This is the upper half of a water tank that slides forward into the rear of a mopping robot and carries 0.3 kg; 300,000 a year. From the robot's centre at the floor, y rearward, it is joined at z 21 to a tray that follows radius 175 mm behind y 107, under a roof at z 57 from which a fan bay hangs to z 32, within x ±65 and radius 162 mm. The bay's side walls offer ledges at z 54 from y 121 to 144 to hang on, a 4 mm pump spigot enters a bought grommet (8 mm hole, 10.4 mm flange) in the front wall at x 118, z 40, and a release catch, 41 mm wide, slides 3 mm up and down at the rear on bores at x ±15.5, y 168.6, which widen from 5.5 mm at the top to 5.8 mm at the bottom. The owner must be able to fill it completely through one stopper.

The bay leaves a low middle and two tall lobes, so the shell wraps round it with 2 mm walls and takes all the room below and beside it. The tray carries the front; behind, two lips at z 54 hang on the bay's ledges, so a full tank can't sag and drag its catch out.

Two lobes trap air. The 16 mm filler opens into one, and a 2 mm vent in the roof of the other lets its air out while filling and lets air in as the pump draws. The filler sits in a recess with room for a fingertip beside the plug. The recess's floor hangs 2.4 mm below the lobe's roof and alone would keep about 4 ml of air trapped round the filler, so a second 2 mm vent goes through the roof of that lobe, at x -75, y 145, and the tank fills completely. With two vents open, a full tank can drip when it's tipped sideways, so it must be carried level.

At the rear a notch holds two 5.2 mm posts for the catch. The grommet's hole is counterbored, so its flange lies nearly flush as the tank slides in.

ABS moulds well and can be welded to a tray of the same material. In the injection mould, side cores form the grommet's hole and the room under the lips.

The model, in FreeCAD:

```python
"""Tank shell."""

import math
import FreeCAD as App
import Part
from FreeCAD import Vector

STEEP = 0.6
PILOT = {2.2: 1.7, 2.9: 2.3}
SIDES = (1, -1)
BODY_R = 175
TOP = 79.5
FAN_BAY_X = 63
FAN_BAY_R = 160
PUMP = (118, 80)
PORT_Z = 40
TANK_Y, TANK_Z, TANK_LOW, TANK_WALL = 107, (10, 21, 56), 31.3, 2
LIP_X = 62.2
LIP_Y = (122, 151)
LIP_Z = TANK_Z[2] - TANK_WALL
FILLER, FILLER_D = (-100, 124), 16
TANK_VENTS, TANK_VENT_D = [(100, 124), (-75, 145)], 2
CATCH_POSTS = (15.5, 168.6)
CATCH_Z = (TANK_LOW, 38.3, 40.3, 53.5)
CATCH_X = 20.4
CATCH_POST_D = 5.2


def both(points):
    """Each place and its mirror image across the centre line."""
    return [(side * x, y) for x, y in points for side in SIDES]


def polar(r, angle, x=0.0, y=0.0, z=0.0):
    return Vector(x + r * math.cos(math.radians(angle)), y + r * math.sin(math.radians(angle)), z)


def draft(height, slope=STEEP):
    """How far a drafted wall leans over a height."""
    return height * math.tan(math.radians(slope))


def wrap(*circles, grow=0.0):
    """The outline of a band round circles (x, y, r), taken anticlockwise."""
    circles = [(x, y, r + grow) for x, y, r in circles]
    pairs = list(zip(circles, circles[1:] + circles[:1]))
    normals = [math.degrees(math.atan2(b[1] - a[1], b[0] - a[0]) - math.acos((a[2] - b[2]) / math.dist(a[:2], b[:2]))) for a, b in pairs]
    edges = []
    for k, (a, b) in enumerate(pairs):
        start, arc = normals[k - 1], (normals[k] - normals[k - 1]) % 360
        first, middle, last = [polar(a[2], start + arc * t, *a[:2]) for t in (0, 0.5, 1)]
        edges.append(Part.Arc(first, middle, last).toShape())
        edges.append(Part.LineSegment(last, polar(b[2], normals[k], *b[:2])).toShape())
    return Part.Wire(edges)


def flared_slab(half, z0, z1, y0, y1):
    """A slab across the centre line, widening upward by the draft."""
    wide = half + draft(z1 - z0)
    points = [Vector(-half, y0, z0), Vector(half, y0, z0), Vector(wide, y0, z1), Vector(-wide, y0, z1)]
    return Part.Face(Part.makePolygon(points + points[:1])).extrude(Vector(0, y1 - y0, 0))


def pilots(places, mouth, way, size, depth):
    """Cored holes for thread-forming screws, with a lead-in."""
    r, taper = PILOT[size] / 2, min(depth, 12) * math.tan(math.radians(STEEP)) / 2
    axis = Vector(0, 0, way)
    holes = []
    for x, y in places:
        lead_in = Part.makeCone(r + 0.3, r + taper, 0.5, Vector(x, y, mouth), axis)
        core = Part.makeCone(r + taper, r - taper, depth - 0.5, Vector(x, y, mouth + way * 0.5), axis)
        holes.append(lead_in.fuse(core))
    return holes


def tank_outline(inset, z):
    r, corner = BODY_R - inset, 5 - inset
    y = TANK_Y + inset
    cy = y + corner
    cx = math.sqrt((r - corner) ** 2 - cy ** 2)
    angle = math.degrees(math.atan2(cy, cx))
    middle = (angle - 90) / 2
    right = polar(r, angle, z=z)
    left = polar(r, 180 - angle, z=z)
    return Part.Wire([
        Part.LineSegment(Vector(-cx, y, z), Vector(cx, y, z)).toShape(),
        Part.Arc(Vector(cx, y, z), polar(corner, middle, cx, cy, z), right).toShape(),
        Part.Arc(right, Vector(0, r, z), left).toShape(),
        Part.Arc(left, polar(corner, 180 - middle, -cx, cy, z), Vector(-cx, y, z)).toShape(),
    ])


def tank_top(inset=0.0):
    _, seam, top = TANK_Z
    roof = top - inset
    body = Part.makeLoft([tank_outline(inset, seam), tank_outline(inset + draft(roof - seam), roof)], True, True)
    low = TANK_LOW - inset
    r = FAN_BAY_R + 2.6 + inset
    notch = Part.makeCone(r, r + draft(top - low), top - low, Vector(0, 0, low))
    notch = notch.common(flared_slab(FAN_BAY_X + 2.8 + inset, low, top, 0, 200))
    seat = flared_slab(CATCH_X + 0.6 + inset, low, top, 150, 200)
    return body.cut(notch.fuse(seat))


def under_lips(front):
    """The room under the two lips, drafted toward the front for the side cores that form it."""
    inner, wall = LIP_X - 6, FAN_BAY_X + 2.8
    back = LIP_Y[1] + 3
    height = LIP_Z - TANK_LOW
    lean = 0.25 / height
    sections = []
    for y in (back, front):
        grow = draft(back - y, 0.5)
        side = wall + grow * math.hypot(1, lean)
        points = [
            Vector(inner - grow, y, TANK_LOW - grow),
            Vector(side - grow * lean, y, TANK_LOW - grow),
            Vector(side + (height + grow) * lean, y, LIP_Z + grow),
            Vector(inner - grow, y, LIP_Z + grow),
        ]
        sections.append(Part.makePolygon(points + points[:1]))
    room = Part.makeLoft(sections, True, True).common(Part.makeCylinder(FAN_BAY_R + 3, TOP))
    return [room, room.mirror(Vector(0, 0, 0), Vector(1, 0, 0))]


def valve_seat(start):
    """The valve's hole, counterbored for its outer flange."""
    place, along_y = Vector(PUMP[0], start, PORT_Z), Vector(0, 1, 0)
    hole = Part.makeCylinder(4, TANK_Y + 4 - start, place, along_y)
    return hole.fuse(Part.makeCylinder(5.5, TANK_Y + 1 - start, place, along_y))


def filler_recess(z0, z1, grow=0.0):
    """Room for the plug, and for a fingertip at the end of its tab."""
    x, y = FILLER
    outline = wrap((x, y, FILLER_D / 2 + 3), (x + 15, y, 6), grow=grow)
    return Part.Face(outline).extrude(Vector(0, 0, z1 - z0)).translated(Vector(0, 0, z0))


# With its tray it holds 300 ml.
top = TANK_Z[2]
tank = tank_top().cut(tank_top(TANK_WALL))

# The tank lies on its tray's tabs in front and hangs on these lips behind its centre of mass, so its catch stays in.
lip_width = FAN_BAY_X + 4 - LIP_X
lips = [
    Part.makeBox(lip_width, LIP_Y[1] - LIP_Y[0], top - LIP_Z, Vector(x, LIP_Y[0], LIP_Z))
    for x in (LIP_X, -LIP_X - lip_width)
]
tank = tank.fuse(lips).removeSplitter()
tank = tank.cut(under_lips(TANK_Y - 1))

tank = tank.fuse(filler_recess(top - 4.4, top - TANK_WALL, 1.8)).removeSplitter()
tank = tank.cut(filler_recess(top - 2.4, top))
tank = tank.cut(Part.makeCylinder(FILLER_D / 2, 5, Vector(*FILLER, top - 5)))

# Each lobe has a vent, as the filler's recess hangs below the roof: air leaves by them in filling, and enters as the pump draws.
tank = tank.cut([Part.makeCylinder(TANK_VENT_D / 2, TANK_WALL, Vector(x, y, top - TANK_WALL)) for x, y in TANK_VENTS])

post_height = CATCH_Z[3] - CATCH_Z[0]
posts = [
    Part.makeCone(CATCH_POST_D / 2 + draft(post_height), CATCH_POST_D / 2, post_height, Vector(x, y, CATCH_Z[0]))
    for x, y in both([CATCH_POSTS])
]
tank = tank.fuse(posts).removeSplitter()
tank = tank.cut(pilots(both([CATCH_POSTS]), CATCH_Z[3], -1, 2.2, 11))
tank = tank.cut(valve_seat(TANK_Y - 1))

result = tank.removeSplitter()
Part.show(result)
```
